The sliding rod of an electric cylinder, six per platform and 300 a year.

Datum: the piston's inner seat, against which the rod's lower end is drawn up. The piston has an M24 × 1 thread there, which gives way 17 mm above the seat to a 25 mm bore, 9 mm deep, that takes the rod's full diameter. The universal joint's fork seats 374 mm further up; its stud is M20 × 1, 16 mm long. Both threads are tightened to 40 N m, about 12 kN, and none of that torque may reach the piston's plastic keys.

A 16 mm ball screw runs up inside the rod, steadied by a 17.6 mm plastic guide. Outside, the rod slides in a 25 mm bush and a wiper. With the cylinder fully shut, 11 mm shows between wiper and fork.

Thrust is 7,160 N either way, with up to 873 mm between the leg's joints. Indoors; the surface must not wear the wiper or rust.

The screw inside calls for a tube. Precision C45 tube, 26 × 4 mm, has an 18 mm bore that suits the guide as it comes, so only the outside is turned, hard chromed against wear and rust, and ground to 24.94 mm.

Buckling is no concern. Taken as a plain strut 873 mm long, the section holds about 38 kN.

The upper end is thinned, because a spanner needs flats over the M20 thread. At 22 mm across flats, 151 mm² remains, which gives (12,000 + 7,160) / 151 ≈ 127 MPa. With the flats, a spanner on the rod takes the tightening torque and the keys see none. But they leave only 1 mm of wall over the thread, which the spanner would crush if the thread were empty. An M20 × 1 plug must therefore fill it while the rod is drawn into the piston; after that the fork's stud backs the flats. The flats are 9 mm long and run out at 45°, 10.5 mm in all, so they stay outside the wiper when the cylinder is shut.

Both ends are threaded on the lathe, with run-out grooves so that each joint closes on its face.

The model, in FreeCAD:

```python
"""Rod."""

import FreeCAD as App
import Part
from FreeCAD import Vector

LEG_PARKED = 575  # between joint centres, rod in
OVERRUN = 8
LEAD_IN = 0.5  # chamfer on bores, spigots and shaft ends
FORK_BACK = 34
COVER_H = 32
PLATE_T = 12
S_PLATE = FORK_BACK + COVER_H
S_SEAT = S_PLATE + PLATE_T  # rear cap and motor stand here
ROD_FLATS, ROD_FLATS_L = 22, 9  # for a spanner; they run out at 45 degrees, and stay outside the wiper with the nut on its buffer
SCREW_BEARING = (12, 32, 10)  # 7201, sealed; a pair
GLAND_L = 8
REAR_L = 2 * SCREW_BEARING[2] + GLAND_L
BUFFER_T = 5
NUT_L = 24
PISTON_WEB = (20, 24)
ROD_D, ROD_PLAY, ROD_BORE = 25, 0.06, 18
ROD_THREAD, ROD_THREAD_L, STUD_D, STUD_L, FINE = 24, 17.5, 20, 16, 1  # M24 x 1 into the piston; the fork's M20 x 1 stud
S_NUT = S_SEAT + REAR_L + BUFFER_T + OVERRUN
S_PISTON = S_NUT + NUT_L
S_ROD = S_PISTON + PISTON_WEB[1]
ROD_L = LEG_PARKED - FORK_BACK - S_ROD


def half_section(outline):
    """The section of a round piece from (diameter, z) corners."""
    points = [Vector(0, d / 2, z) for d, z in outline]
    return Part.Face(Part.makePolygon(points + points[:1]))


def mouth(d, z, way):
    """The cone of a lead-in at a bore that opens at z, upward (1) or downward (-1)."""
    return half_section([(0, z), (d + 2 * LEAD_IN, z), (d, z - way * LEAD_IN), (0, z - way * LEAD_IN)])


def relief(d, pitch):
    """Diameter of the run-out groove behind a male thread."""
    return round(d - 1.5 * pitch, 1)


d, neck = ROD_D - ROD_PLAY, relief(ROD_THREAD, FINE)
origin, axis = Vector(0, 0, 0), Vector(0, 0, 1)
rod = half_section([(0, 0), (ROD_THREAD - 2 * FINE, 0), (ROD_THREAD, FINE), (ROD_THREAD, ROD_THREAD_L - 2 * FINE), (neck, ROD_THREAD_L - 2 * FINE), (neck, ROD_THREAD_L),
                    (d - 2 * LEAD_IN, ROD_THREAD_L), (d, ROD_THREAD_L + LEAD_IN), (d, ROD_L - 1.5), (d - 2 * LEAD_IN, ROD_L), (0, ROD_L)]).revolve(origin, axis, 360)
rod = rod.cut(Part.makeCylinder(ROD_BORE / 2, ROD_L))
rod = rod.cut(mouth(ROD_BORE, 0, -1).revolve(origin, axis, 360))

# thread for the fork
stud_end = ROD_L - STUD_L - 2 * FINE
rod = rod.cut(Part.makeCylinder(STUD_D / 2, STUD_L + 2 * FINE, Vector(0, 0, stud_end)))
rod = rod.cut(Part.makeCylinder(STUD_D / 2 + 0.2, 2 * FINE, Vector(0, 0, stud_end - 2 * FINE)))

heel, deep = ROD_L - ROD_FLATS_L, (ROD_D - ROD_FLATS) / 2
for side in (1, -1):  # flats
    corners = [(ROD_FLATS / 2, heel), (ROD_D / 2, heel - deep), (ROD_D / 2, ROD_L), (ROD_FLATS / 2, ROD_L)]
    points = [Vector(-ROD_D, side * y, z) for y, z in corners]
    flat = Part.Face(Part.makePolygon(points + points[:1]))
    rod = rod.cut(flat.extrude(Vector(2 * ROD_D, 0, 0)))

result = rod
Part.show(result)
```
